A lifting table is kept upright by four vertical posts. Each runs in a bought bronze bush: bore 25, outside 32 with a press fit, 25 mm long in all, flange 39 × 3.5 mm on top. Design what holds one bush above the machine bed.

Heights are from the bed's top. The bed is 8 mm plate with a 40 mm hole on the post's axis and four M6 threads on a 59 mm circle. Under each screw lies a 1 mm shim, peeled to set the post plumb. The bush's flange is also the table's lower stop and must end at 104.5 mm. Expect 0.6 kN sideways at the bush and up to 5.5 kN down on the stop. The foot of a neighbouring gearbox begins 45 mm from the axis. 240 a year, indoors.

The stop height less the bush's flange and the shim gives a housing exactly 100 mm tall. It is a flanged tube, turned from S235 bar and zinc plated. The bush's seat is bored in the same chucking as the outside, so it stays true to the flange.

The body is 44 mm outside with a 32 mm bore right through. The bush presses into the top, and below it the post has 3.5 mm of room all round. Sideways, 0.6 kN at 100 mm makes 60 N m, or 10 MPa in the body. The stop's 5.5 kN adds 8 MPa.

The foot flange is 74 mm across and 8 mm thick, so it stays 8 mm clear of the gearbox. Four 6.6 mm holes on the 59 mm circle leave 2.5 mm between an M6 head and the body. Chamfers lead the bush in.

The model, in CadQuery:

```python
"""Guide housing. z = 0 is the underside of its foot, which stands on the shims, 1 mm above the bed's top."""

import math
import cadquery as cq

CLEAR = {3: 3.4, 4: 4.5, 5: 5.5, 6: 6.6, 8: 9, 10: 11, 12: 13.5}  # ISO 273 clearance holes
LEAD_IN = 0.5
GUIDE_BUSH = (25, 32, 25, 39, 3.5)
HOUSING_D, HOUSING_L, HOUSING_FLANGE, HOUSING_FLANGE_T, HOUSING_PCD = 44, 100, 74, 8, 59
HOUSING_SECTION = [(GUIDE_BUSH[1] / 2, 0, LEAD_IN), (HOUSING_FLANGE / 2, 0, LEAD_IN), (HOUSING_FLANGE / 2, HOUSING_FLANGE_T, LEAD_IN), (HOUSING_D / 2, HOUSING_FLANGE_T),
                   (HOUSING_D / 2, HOUSING_L, 1), (GUIDE_BUSH[1] / 2, HOUSING_L, LEAD_IN)]


def chamfered(section):
    """The corner points of a half section, with its chamfers cut."""
    points = []
    for k, (r, z, *size) in enumerate(section):
        for toward in (section[k - 1], section[(k + 1) % len(section)]) if size else ():
            share = size[0] / math.dist((r, z), toward[:2])
            points.append((r + (toward[0] - r) * share, z + (toward[1] - z) * share))
        points += [] if size else [(r, z)]
    return points


housing = (
    cq.Workplane("XZ")
    .polyline(chamfered(HOUSING_SECTION))
    .close()
    .revolve(360, (0, 0, 0), (0, 1, 0))
    .faces("<Z")
    .workplane(origin=(0, 0, 0))
    .polarArray(HOUSING_PCD / 2, 45, 360, 4)
    .hole(CLEAR[6])
)

result = housing
```
